Two opposed catches latch the striker of a crane control's emergency stop, which is tried daily; 40,000 a year. Each slides towards the stop's axis in a channel 6.2 mm wide and 6.1 mm high, closed 12.25 mm from the axis, where a spring 4.2 mm across, 5.4 mm long when free and 4.75 mm at rest pushes it inward, with 7.1 N once it is fully spread; the acetal striker has a barrel of 5.3 mm radius and lips of 6.6 mm radius, 5 mm wide, which at rest reach full width 6.1 mm above the channel's floor and end square at 7.4 mm, where the barrel ends too. A twist of the head turns the lips out from under the catches and so releases the stop. The lips must pass the catches' crest after 2 mm of downward travel and be caught after 4.4 mm, and before the crest the pair, with 2 N of help from the switch, must hold back a 10 N spring that drives the striker.

The two travels fix the nose. Its crest must lie 6.1 - 2 = 4.1 mm above the floor and its catching face 7.4 - 4.4 = 3 mm above it, so the nose is 1.1 mm high. Below it the front steps back to 7.1 mm from the axis, which clears the 6.6 mm lip. The nose stands 5.6 mm from the axis, so it hooks 6.6 - 5.6 = 1 mm over the lip's square top.

Shoulders hold the nose at that 5.6 mm, 0.3 mm clear of the barrel. A plain block that rests on the barrel keeps the stop from releasing: the barrel ends level with the lips, and once they turn away the spring can push the nose in over the barrel's own top, to 5.3 - (5.4 - 4.75) = 4.65 mm from the axis. Nor does the loose spring hold it there: the control hangs with one catch above the other, and the upper one can drop on to the head's shaft, 4 mm from the axis, where a bevel on the barrel no longer reaches it.

So the front 1.9 mm of the catch is 4.5 mm wide, and I ask the stop body's designer to narrow the channel to 4.8 mm from 5.6 + 1.9 = 7.5 mm inward. The shoulders then land about 0.5 mm deep on each side, well over the front's play of 0.15 mm a side. Without that narrowing they have nothing to land on, and the stop can stay down. The striker has play enough to lean 0.35 mm at its top, more than the 0.3 mm gap, so I ask its designer for a 0.5 mm bevel round the barrel's top, between the lips, to spread a nose that it touches.

The spring is 4.45 mm long at rest instead of 4.75 mm, so it must be squeezed by 0.95 mm as the catch drops in; fully spread, it pushes as before.

Above the nose a ramp leans 35° from the striker's path. At the crest the pair resists with 2 x 7.1 x tan 35° = 9.9 N before friction. With the switch's 2 N, that holds back the 10 N spring until the hand pushes on.

The block is 5.9 mm square at its back, which leaves 0.2 to 0.3 mm of play in the channel. Only 1.45 mm remains behind it at rest, so the spring stands in a pocket 3 mm deep.

Plain nylon slides well on the acetal lips. The mould parts at the back, so no flash forms on the wedge.

CAD program (build123d, mm):

```python
"""Catch. z runs outward from the stop's axis, and x = 0 is the catching face, 3 mm above the channel's floor; the ramped nose is its upper half, at -x, so that the lip's thrust passes through its foot."""

from math import radians, tan
from build123d import *

DRAFT = 0.6
CATCH = 5.9
NOSE_H = 1.1
RAMP = 35
CATCH_POCKET = 7.8
CATCH_BACK = 10.8
NOSE_R = 5.6  # at rest on the shoulders, 0.3 mm clear of the striker's barrel
LIP_ROOM = 7.1
SHOULDER = 7.5
FRONT_W = 4.5
CUT = Mode.SUBTRACT


def drafted(sketch, z0, z1, mode=Mode.ADD, angle=DRAFT):
    """Sets a sketch at height z0 and extrudes it to z1, narrowing on the way by the draft angle."""
    base = Plane.XY.offset(z0)
    solids = [Solid.extrude(Pos(0, 0, z0) * face, base.z_dir * (z1 - z0)) for face in sketch.faces()]
    add([s.draft(s.faces().filter_by(base, reverse=True), base, angle if z1 > z0 else -angle) for s in solids], mode=mode)


def outline(*points):
    Polygon(*points, align=None)


block, pocket = Rectangle(CATCH, CATCH), Circle(2.25)
beside_front = Rectangle(2 * CATCH, 2 * CATCH) - Rectangle(3 * CATCH, FRONT_W)

with BuildPart() as p:
    drafted(block, CATCH_BACK, NOSE_R)
    drafted(beside_front, SHOULDER, 0, CUT, -DRAFT)  # leaves shoulders that land where the channel narrows
    with BuildSketch(Plane.XZ):
        outline((-CATCH, NOSE_R), (-NOSE_H, NOSE_R), (-CATCH, NOSE_R + (CATCH - NOSE_H) * tan(radians(RAMP))))
        outline((0, NOSE_R), (CATCH, NOSE_R), (CATCH, LIP_ROOM), (0, LIP_ROOM))
    extrude(amount=CATCH, both=True, mode=CUT)
    drafted(pocket, CATCH_BACK, CATCH_POCKET, CUT)

result = p.part
```
